The snap hook at the end of a lifeline clips to a harness ring. This part is its forged core. Positions are from the shoulder under the stem, with the stem's axis at x = 0 and y upward.

- Stem: turns in a bail with a 10.2 mm bore, y = 0.5 to 14. Above follow a 3.5 mm ring and an M10 x 1.25 nut, y = 17.5 to 31, pinned with a 3 mm pin at y = 24.25.
- Gate: a folded channel, 12.8 mm inside, on a 6 mm rivet at (9.5, -34). It swings inward 29°; its closing face is at x = 24.5, down to y = -95.
- A 6 mm lock rivet on the gate moves from (-17, -45) to (-19, -31).
- Lock lever: a channel 8.6 mm inside, on a 6 mm rivet at (-22.5, -75.5).
- Each has a 5.2 mm coil spring, 28 mm long as fitted, that bears in this part.
- Rings up to 16 mm thick must enter. Static pull 13.3 kN, outdoors.

A 13.3 kN pull in a shape this crooked suits a forging with its grain along the hook. It is 42CrMo4, drop forged in one parting plane with 7° of draft, hardened to 35 HRC, plated and baked. The stem is turned, and the rivet and spring holes are drilled in a jig. The pin's hole is drilled through nut and stem together, once the nut is set for end play.

The bowl's two radii, 10 and 11 mm, meet under the stem, so the ring settles in line with the pull. The stem is weakest at the nut pin's cross hole: even the whole pull on the 31 mm² left there would make only 430 MPa.

The body is 11.2 mm thick inside the gate's channel, and thins to a 7.2 mm web where the lever rides. The nose stands outside the gate's closing face, so the gate can only open inward. It leaves about 20 mm there, but a gate that reaches down to y = -95 swings shut only over rings up to about 14 mm thick. A 16 mm ring, which must enter, is about 2 mm too thick for that, and would hold the gate open and unlocked. So the gate's designer is asked to make it 3 mm shorter, to end at y = -92: it then passes 16.6 mm above the bowl's floor, and still laps the nose by 13 mm. The forging stays the same for it, and the gate's outline in the program has the shorter end. A recess in the back gives the lock rivet its path.

Two 5.5 mm bores hold the springs. The lever's bore leaves only about 0.85 mm of web on each side, which guides the spring and carries nothing.

The part in CadQuery (millimetres):

```python
"""Hook body."""

import math
import cadquery as cq

FORGE_DRAFT = 7
HOOK_BODY = [(0, -2.5, 30), (-32.5, -8, 4), (-32.5, -16.5, 4), (-13, -16.5, 4), (-13, -48, 5), (-24, -55, 5), (-29.5, -73, 12), (-27.5, -84, 30),
             (-27.5, -122.5, 27), (15, -122.5, 24), (30.5, -97, 3.8), (16, -97, 3.8), (5.5, -110.5, 10), (-17, -110.5, 11),
             (4, -60.5, 30), (19.5, -37, 10), (19, -24.5, 1), (25.5, -24, 3.8), (22.5, -12, 6)]
HOOK_WEB = [(-45, -16), (6.5, -16, 2), (6.5, -24, 3), (1, -29, 5), (1, -46, 10), (-13, -84, 4), (-45, -84)]
HOOK_NOSE = [(24.5, -79, 1.8), (24.5, -96, 3), (20, -104), (24, -105), (32, -90, 18), (28.8, -79, 1.8)]
HOOK_T, HOOK_WEB_T, NOSE_T = 11.2, 7.2, 7
GATE_PIVOT = (9.5, -34)
LEVER_PIVOT = (-22.5, -75.5)
RIVET_D = 6
HOOK_GATE = [(-15, 8.5), (-6, 8.5, 3), (3.5, 12, 6), (12, 1.5, 14), (36, -3, 8), (33.5, -18, 8), (-2.5, -28, 8), (-3, -52, 15), (-6.3, -58, 1.5), (-15, -58)]  # ends at y = -92 in the hook, as asked of its designer
LEVER = [(-10, 56.5), (19, 56.5, 11), (14.5, 14, 30), (8, -6.5, 6), (-10, -6.5)]
GATE_FOLD, LEVER_FOLD = (12.8, 2, 3), (8.6, 1.5, 2.3)  # gap, thickness, bend radius
LEVER_LEAN = 5.5
HOOK_SPRING_D = 5.2
HOOK_SPRING_L = 28
GATE_SPRING_Y = -11
LEVER_SPRING_Y = 12
STEM_D, STEM_L, SHOULDER_D, SHOULDER_L = 10, 31, 16, 15
BAIL_BOSS = (0.5, 14)
RING_H = 3.5
SWIVEL_NUT_H = 13.5
SWIVEL_PIN_D = 3
SWIVEL_NUT_Y = BAIL_BOSS[1] + RING_H


def rounded(corners):
    """A polygon whose corners (x, y, radius) are rounded."""
    wire = cq.Wire.makePolygon([cq.Vector(c[0], c[1], 0) for c in corners], close=True)
    for x, y, radius in (c for c in corners if len(c) > 2):
        corner = min(wire.Vertices(), key=lambda v: (v.Center() - cq.Vector(x, y, 0)).Length)
        wire = wire.fillet2D(radius, [corner])
    return wire


def turned(profile):
    """A profile of (radius, height) corners, revolved about the Y axis."""
    return cq.Workplane("XY").add(rounded(profile)).toPending().revolve(360, (0, 0, 0), (0, 1, 0))


def drafted(near, start, end, draft):
    """An outline that stands at z = start and narrows toward z = end; with a negative draft it widens."""
    far = near.offset2D(-abs(end - start) * math.tan(math.radians(draft)), "intersection")[0]
    solid = cq.Solid.makeLoft(
        [near.moved(cq.Location((0, 0, start))), far.moved(cq.Location((0, 0, end)))], True
    )
    return cq.Workplane(obj=solid)


def hook_blank(stem):
    return (
        drafted(rounded(HOOK_BODY), 0, HOOK_T / 2, FORGE_DRAFT)
        .edges(">Z")
        .fillet(3)
        .cut(drafted(rounded(HOOK_WEB), HOOK_WEB_T / 2, HOOK_T, -30))
        .union(drafted(rounded(HOOK_NOSE), 0, NOSE_T / 2, FORGE_DRAFT))
        .mirror("XY", union=True)
        .union(turned([(0, -SHOULDER_L - 0.8), (SHOULDER_D / 2, -SHOULDER_L + 0.5, 3), *stem]))
    )


def hook_springs():
    """Where each spring bears on its web, in the hook's plane, with z running into the body."""
    lean = cq.Location((*LEVER_PIVOT, 0), (0, 0, LEVER_LEAN))
    return [
        cq.Location((*GATE_PIVOT, 0)) * cq.Location((-HOOK_GATE[0][0] - GATE_FOLD[1], GATE_SPRING_Y, 0), (0, -90, 0)),
        lean * cq.Location((LEVER[0][0] + LEVER_FOLD[1], LEVER_SPRING_Y, 0), (0, 90, 0)),
    ]


r = STEM_D / 2
hook = hook_blank([(SHOULDER_D / 2, 0), (r, 0, 0.4), (r, STEM_L - 1), (r - 1, STEM_L), (0, STEM_L)])

rivet_holes = (
    cq.Workplane("XY")
    .pushPoints([GATE_PIVOT, LEVER_PIVOT])
    .circle(RIVET_D / 2 + 0.1)
    .extrude(SHOULDER_D, both=True)
)
pin_hole = (
    cq.Workplane("XY")
    .center(0, SWIVEL_NUT_Y + SWIVEL_NUT_H / 2)
    .circle(SWIVEL_PIN_D / 2)
    .extrude(SHOULDER_D, both=True)
)
hook = hook.cut(rivet_holes).cut(pin_hole)

for spring in hook_springs():
    hook = hook.cut(
        cq.Workplane(cq.Plane(spring)).circle(HOOK_SPRING_D / 2 + 0.15).extrude(HOOK_SPRING_L)
    )

result = hook
```
